- Sets the preload of two tapered roller bearings that carry a robot's tilting wrist.
- It sits on an 80 mm journal, between the inner ring of one bearing (80 × 110 × 20 mm) and a shoulder 90 mm in diameter.
- The gap between the two is nominally 2 mm, but varies from wrist to wrist with the castings. It is measured at assembly.
- Axial load, preload included: taken as 5 kN.
- It turns with the journal, so nothing slides on it.
- It lies in a closed cable chamber without gear oil.
- One per robot, 300 a year.

The thickness is the whole function, and it is known only when the gap has been measured. I laser-cut blanks from S355 with 0.25 mm to spare on each face, and grind both faces to the measured gap. That gap must be measured while the bearings are pressed together with their preload: a ring ground to an unloaded gap would only take out the play. Grinding both also makes them parallel, so the bearing isn't tilted. A stack of shims would reach the size too, but with more faces to settle.

The bore is 80.4 mm, which slips over the journal without being centred tightly. The outside is 90 mm, level with the shoulder, so the ring can't touch the bearing's cage or outer ring. That leaves a face of about 1,285 mm², and 5 kN on it is 4 MPa, far too little to press it thinner. It needs no hardening, because nothing rubs, and is blackened against rust in storage.

The model, in build123d:

```python
"""Preload ring."""

from functools import cache
from build123d import *

Z = Vector(0, 0, 1)
PRELOAD_RING = (80.4, 90, 2)  # ground to the measured gap, for the preload of the wrist's bearings


def disc(d, x=0, y=0):
    with BuildSketch(mode=Mode.PRIVATE) as sketch:
        with Locations((x, y)):
            Circle(d / 2)
    return sketch.face()


def plate(face, thickness, *patterns):
    """A flat piece on z = 0 with through holes (diameter, spots)."""
    with BuildPart() as part:
        with BuildSketch():
            add(face)
            for d, spots in patterns:
                with Locations(*[tuple(p)[:2] for p in spots]):
                    Circle(d / 2, mode=Mode.SUBTRACT)
        extrude(amount=thickness, dir=Z)
    return part.part


@cache
def make_preload_ring():
    bore, outside, thickness = PRELOAD_RING
    return plate(disc(outside), thickness, (bore, [(0, 0)]))


result = make_preload_ring()
```
